This small plate closes a window in a strapping tool's front and keeps three loose pieces in. It comes off to change the cutter.

Datum: screw axis, x/z in mm; y inward from the tool's front face.
- Window in the cover: left edge x -10.3, top edge z 5.5, corner between them rounded to radius 3.5; open below and to the right.
- A rocking arm lies to the right; its edge slants from x 15 at z 1.5 to x 17 at z -7.5.
- Clamped against a bush end at y 3.04 by one M4 countersunk screw, which must not stand out.
- Behind it: cutter at x -10 to -5.2, z -14.8 to -1.5, front end y 3.2; a swinging guide, front y 3.1; its 4 mm pin at 1.5/-11, y 3.1.
- Strap is pushed in below z -13.5 and mustn't catch.
- One screw must be enough to stop it turning.
- Damp; 2,000 a year.

The plate only shuts pieces in and carries no strap load, so mild steel S235 is enough, chromed against damp. It is 3.04 mm thick and fills the space from the bush to the tool's face. That leaves 0.16 mm in front of the cutter and 0.06 mm in front of the guide, so neither is pinched.

With a single screw the plate could turn. Its left and top edges therefore lie 0.3 mm inside the window's edges, which stop it after a slight movement.

The outline is milled, as is the bevel along the lower front edge. The bevel runs at 45 degrees and leaves a 0.5 mm land, so strap slides under the plate instead of butting against it. The 4.5 mm hole is countersunk to 8.96 mm, which sinks the M4 head. A tab on the right reaches x 13, clear of the rocking arm.

CAD program (FreeCAD, mm):

```python
"""Guide plate. From the screw axis, x and y here are the brief's x and z; z runs outward from the bush end (0) to the tool's face (3.04)."""

import FreeCAD as App
import Part
from FreeCAD import Vector

MID = 21
BODY_L = 82
COVER_Z = 22
WINDOW_X, WINDOW_Z, WINDOW_R, PLATE_TAB = 60.7, 41, 3.5, (84, 28, 37)
PLATE_T = 3.04
GUIDE_PIVOT = (71, 35.5)
CLEAR = {4: 4.5, 5: 5.5, 6: 6.6, 8: 9}  # ISO 273 clearance holes
SINK_D = 8.96


def extrude_x(corners, x0, x1):
    """Extrudes an end view (y, z)."""
    points = [Vector(x0, y, z) for y, z in corners]
    return Part.Face(Part.makePolygon(points + points[:1])).extrude(Vector(x1 - x0, 0, 0))


def extrude_z(corners, z0, z1):
    """Extrudes a plan through corners (x, y) or (x, y, fillet radius)."""
    points = [Vector(c[0], c[1], z0) for c in corners]
    solid = Part.Face(Part.makePolygon(points + points[:1])).extrude(Vector(0, 0, z1 - z0))
    for x, y, radius in (c for c in corners if len(c) == 3):
        middle = Vector(x, y, (z0 + z1) / 2)
        solid = solid.makeFillet(radius, [e for e in solid.Edges if e.CenterOfMass.distanceToPoint(middle) < 0.001])
    return solid


def guide_plate_outline():
    x0, top, (x1, z0, z1) = WINDOW_X + 0.3, WINDOW_Z - 0.3, PLATE_TAB
    tab = [(BODY_L, z0), (x1, z0, 0.5), (x1, z1, 0.5), (BODY_L, z1)]
    return [(x0, COVER_Z), (BODY_L, COVER_Z), *tab, (BODY_L, top, 1), (x0, top, WINDOW_R)]


low = COVER_Z - GUIDE_PIVOT[1]
plate = extrude_z(guide_plate_outline(), 0, PLATE_T)
plate.translate(Vector(-GUIDE_PIVOT[0], -GUIDE_PIVOT[1], 0))
plate = plate.cut(extrude_x([(low, 0.5), (low + PLATE_T - 0.5, PLATE_T), (low, PLATE_T)], -MID, MID))

hole_r, sink_r = CLEAR[4] / 2, SINK_D / 2
sink_depth = sink_r - hole_r  # 90 degree countersink
plate = plate.cut(Part.makeCylinder(hole_r, PLATE_T + 2, Vector(0, 0, -1)))
plate = plate.cut(Part.makeCone(hole_r, sink_r, sink_depth, Vector(0, 0, PLATE_T - sink_depth)))

result = plate.removeSplitter()
Part.show(result)
```
